- Carries 30 A between a 10 AWG lead and a pin 3.6 mm thick in a drawer connector that is mated by hand, live but without load.
- All sizes in mm from the parting face between housing and retainer, for the earth place:
  - housing in front: bore 6.0 at its narrow end, closed at 14.15 except for a 4.2 entry;
  - retainer behind: recess 6.9 in diameter to a step at 1.45, then a bore of 5.7, up to 16 long.
- At the two pole places both stops lie 4 further back; the same piece must fit.
- The pin's push must be borne by the step. Insertion should take only a few newtons.
- The crimp must be open to inspection.
- 0 to 40 °C, indoors. 9,000 a year.

Between the closed entry and the step there are 15.6. The contact fills 15.3 of it: 14 from nose to collar and a collar 1.3 thick, 6.7 in diameter. The same distance holds at every place, so one piece serves all three.

It is turned from phosphor bronze bar, which springs and conducts, and silver plated. Two crossed slits 0.6 wide and 12 long leave four tines. They grip on a land bored to 3.4, so a 3.6 pin spreads each by 0.1. Behind the land the bore opens to 3.8 and thins the tines to 0.85, which softens the grip. Insertion force is still to be tested.

The slit section keeps about 10 mm² of metal, so 30 A is 3 A/mm². The rear is a crimp barrel, 3.8 bore and 7 deep, with a 1.2 hole near its floor that shows whether the strands went home. A 5.5 outside passes the retainer's bore.

The part in FreeCAD (millimetres):

```python
"""Socket contact."""

import FreeCAD as App
import Part
from FreeCAD import Vector
from math import radians, tan

EARTH_NOSE = 14
CONTACT_D, CONTACT_NOSE, CONTACT_TAIL, CONTACT_COLLAR_D, CONTACT_COLLAR_L = 5.5, EARTH_NOSE, 9.5, 6.7, 1.3
CONTACT_BORE, CRIMP_L, PEEP_D, PEEP_Z = 3.8, 7, 1.2, -3.5  # crimp barrel for 10 AWG, and its inspection hole
LAND_D, LAND_L, LEAD_IN, SOCKET_D, SOCKET_L = 3.4, 3, 0.5, 3.3, 12.5  # the tines' bored land grips a size 8 pin of 3.6
SLIT_W, SLIT_L = 0.6, 12


def drill_point(d):
    return d / 2 / tan(radians(59))


land, relief, mouth = LAND_D / 2, CONTACT_BORE / 2, CONTACT_NOSE
contact = Part.makeCylinder(CONTACT_D / 2, CONTACT_TAIL + mouth, Vector(0, 0, -CONTACT_TAIL))
collar = Part.makeCylinder(CONTACT_COLLAR_D / 2, CONTACT_COLLAR_L, Vector(0, 0, -CONTACT_COLLAR_L))
contact = contact.fuse(collar).removeSplitter()

cup, floor = CRIMP_L - CONTACT_TAIL, mouth - SOCKET_L
crimp = [
    Part.makeCylinder(relief, CRIMP_L, Vector(0, 0, -CONTACT_TAIL)),
    Part.makeCone(relief, 0, drill_point(CONTACT_BORE), Vector(0, 0, cup)),
]
socket = [
    Part.makeCone(0, SOCKET_D / 2, drill_point(SOCKET_D), Vector(0, 0, floor - drill_point(SOCKET_D))),
    Part.makeCylinder(SOCKET_D / 2, SOCKET_L, Vector(0, 0, floor)),
    Part.makeCylinder(land, LAND_L, Vector(0, 0, mouth - LAND_L)),
    Part.makeCone(land, land + LEAD_IN, LEAD_IN, Vector(0, 0, mouth - LEAD_IN)),
    Part.makeCylinder(relief, SLIT_L - LAND_L, Vector(0, 0, mouth - SLIT_L)),
]
slits = [  # four sprung tines
    Part.makeBox(2 * CONTACT_D, SLIT_W, SLIT_L, Vector(-CONTACT_D, -SLIT_W / 2, mouth - SLIT_L)),
    Part.makeBox(SLIT_W, 2 * CONTACT_D, SLIT_L, Vector(-SLIT_W / 2, -CONTACT_D, mouth - SLIT_L)),
]
peep = Part.makeCylinder(PEEP_D / 2, CONTACT_D, Vector(0, 0, PEEP_Z), Vector(1, 0, 0))
for tool in crimp + socket + slits + [peep]:
    contact = contact.cut(tool)

result = contact.removeSplitter()
Part.show(result)
```
